A rubber track's tensioner pushes against a fixed abutment when a stone jams in the belt. The abutment is welded on top of the track's beam. Datum: the beam's top face, in its middle plane.

- Beam 50 mm wide; upright plates stand flush with both its sides and can be welded to the abutment.
- An M12 rod passes through lengthwise, 24 mm above the datum, and must slide freely.
- On one face sits a steel spring seat, 45 mm across, with a floor 6 mm thick. On the other sit a 24 mm washer and a nut.
- Greatest push: 6,300 N, along the rod.
- Dirt and water.
- Quantity: 200 a year.

The push acts 24 mm above the beam, so the block bends at its foot: 6,300 x 24 = 151 N·m. I size the foot as if the side plates gave no help. A section of 50 x 16 mm has a modulus of 2,130 mm³, and the stress is 71 MPa. S355 carries that with room for shocks, and welds readily to the beam.

I saw 16 mm slices from 50 x 40 mm bar. The 50 mm width fits exactly between the upright plates, so welds can run up both sides as well as along the foot.

The only other work is one 12.5 mm hole, which lets the M12 rod slide. It lies 4 mm above the block's middle, to meet the rod's height.

The spring seat stands 6.5 mm above the block's top edge; its 6 mm floor bridges that strip.

The part in FreeCAD (millimetres):

```python
"""Nut block. The origin is the middle of one 50 x 40 face, 20 mm above the beam's top; y points up and z along the rod."""

import FreeCAD as App
import Part
from FreeCAD import Vector

BELT_T = 10
TREAD_H = 15
WHEEL_R = 68
WHEEL_Z = WHEEL_R + BELT_T + TREAD_H
IDLER_Z = 142
BEAM = 50
NUT_BLOCK_L = 16
NUT_BLOCK_H = 40
ROD_HOLE = 12.5
NUT_BLOCK_HOLE = (0, IDLER_Z - WHEEL_Z - BEAM / 2 - NUT_BLOCK_H / 2)
hole = ROD_HOLE

block = Part.makeBox(BEAM, NUT_BLOCK_H, NUT_BLOCK_L, Vector(-BEAM / 2, -NUT_BLOCK_H / 2, 0))
block = block.cut(Part.makeCylinder(hole / 2, NUT_BLOCK_L + 2, Vector(*NUT_BLOCK_HOLE, -1)))

result = block
Part.show(result)
```
